The rear board of the small drawer that catches a coffee mill's grounds. Heights are from the drawer's lower edge, depths from this board's outer face.
- The drawer is 63 mm wide and 48.5 high. Its glued sides are 4 thick, its floor 3 thick and 59 wide, and all end 3 mm short of the outer face.
- As the drawer slides, the board passes under a fineness wheel, 22 mm wide, on the middle line, whose lowest point is at 42.1. They must never touch, though the drawer has 0.5 mm of play to each side.
- The outer face stops against the mill's rear wall. A 6 × 2 mm magnet in that wall, on the middle line at height 20, must hold the drawer shut.
- Keep as much room for coffee as possible. Bare surfaces only.
- 200 a year.

Bare cherry does for contact with coffee, and a router cuts the whole outline from thin board without special tooling.

The board is 6 mm thick. Its outer 3 mm runs the full width and covers the ends of sides and floor. The inner 3 mm is 55 mm wide and starts 3 mm up, so it fits between the sides and on the floor. These rebates place the boards square while the glue sets.

The notch for the wheel is 28 mm wide, 3 mm more than the wheel on each side, and 8.5 mm deep. Its floor at 40 mm passes 2.1 mm under the wheel. At the rounded corners the gap is a little less, 1.75 mm with the drawer pushed aside. A deeper notch would lower the level at which grounds spill. A pocket 6.1 mm across and 2.3 mm deep takes the second magnet, sunk 0.3 mm so that wood meets wood at the stop.

The part in CadQuery (millimetres):

```python
"""Drawer back."""

import cadquery as cq

DRAWER_W = 63
DRAWER_H = 48.5
SIDE_T = 4
BACK_T = 6
FLOOR_T = 3
REBATE = 3
NOTCH_W, NOTCH_DEPTH, NOTCH_CORNER = 28, 8.5, 4  # in the back, to pass under the adjuster
MAGNET_H = 20
POCKET_D = 6.1
POCKET_DEPTH = 2.3


def end_board(thickness):
    """Front or back of the drawer, its outer face on z = 0, rebated for sides and floor."""
    board = cq.Workplane("XY", origin=(0, 0, REBATE - thickness)).box(
        DRAWER_W, DRAWER_H, thickness - REBATE, centered=(True, False, False)
    )
    inner = cq.Workplane("XY", origin=(0, FLOOR_T, -thickness)).box(
        DRAWER_W - 2 * SIDE_T, DRAWER_H - FLOOR_T, thickness, centered=(True, False, False)
    )
    return board.union(inner)


notch = (
    cq.Workplane("XY", origin=(0, DRAWER_H, 0))
    .rect(NOTCH_W, 2 * NOTCH_DEPTH)
    .extrude(-BACK_T)
    .edges("|Z")
    .fillet(NOTCH_CORNER)
)

back = (
    end_board(BACK_T)
    .cut(notch)
    .faces(">Z")
    .workplane(origin=(0, MAGNET_H, 0))
    .hole(POCKET_D, POCKET_DEPTH)
)

result = back
```
